The floor of a benchtop vacuum oven is a pan of 1.2 mm steel sheet. Two M6 screws hold the front of the chamber to it. We need a beam under the pan that takes their load to the front feet.

Take x from the middle and y back from the cabinet's front.

- Screws: x ±165, y 45, put in from below. Their 18 mm washers must bear on the pan itself, and may sit up to 1.7 mm off centre.
- Feet: 32 mm across, at x ±220, y 30. A plate on top of the pan stiffens it round each foot, in to x ±188.
- Hatch plate under the pan: its front edge lies at y 69.
- Bench: 30 mm below the pan.

Allow 150 N down at each screw; that covers a loaded shelf drawn forward. The room is at 15 to 30 °C, and the oven is wiped with alcohol. We build 2,000 a year, with one beam each.

Each screw's 150 N has to reach a foot 55 mm further out, which the thin pan can't do by itself. I use DC01 sheet of 1.2 mm, laser-cut and folded into a channel, then spot-welded to the pan and powder-coated with it.

The channel is 40 wide and 12 deep, open downward, so its web lies flat on the pan for welding. At the screws, where it is weakest, its section modulus is about 82 mm³: 150 x 55 / 82 = 101 MPa, below the 140 MPa that DC01 holds. A flat strip of the same width has under 10 mm³ and would bend.

Two holes of 22 let the washers through to the pan, even at their full 1.7 mm of shift. The length of 400 ends 4 mm short of each foot, and the plates above bridge that gap. Centred on the screws, the channel also clears the hatch by 4 mm. Its legs hide the screw heads and stay 18 mm off the bench.

The model, in OpenSCAD:

```openscad
// Front stiffener. Here y = 0 is the line of the screws, 45 behind the cabinet's front, and z = 0 lies 12 below the pan.

$fn = 96;

PAN = 1.2;
SILL = 12;
SUPPORT_BOLT_X = 165;

length = 400;
t = PAN;
eps = 0.01;

// Section with its two upper corners rounded; it reaches below y = 0 by the given amount.
module arch(w, h, r, below = 0) {
    hull() {
        for (x = [-w / 2 + r, w / 2 - r])
            translate([x, h - r]) circle(r);
        translate([-w / 2, -below]) square([w, h - r + below]);
    }
}

// Stands on its legs on z = 0 and runs along x. The inner bend radius is t.
module channel(w, h, length, t) {
    rotate([90, 0, 90])
        linear_extrude(length, center = true)
            difference() {
                arch(w, h, 2 * t);
                arch(w - 2 * t, h - t, t, below = eps);
            }
}

difference() {
    channel(40, SILL, length, t);
    for (x = [-SUPPORT_BOLT_X, SUPPORT_BOLT_X])
        translate([x, 0, -eps]) cylinder(h = SILL + 2 * eps, r = 22 / 2);
}
```
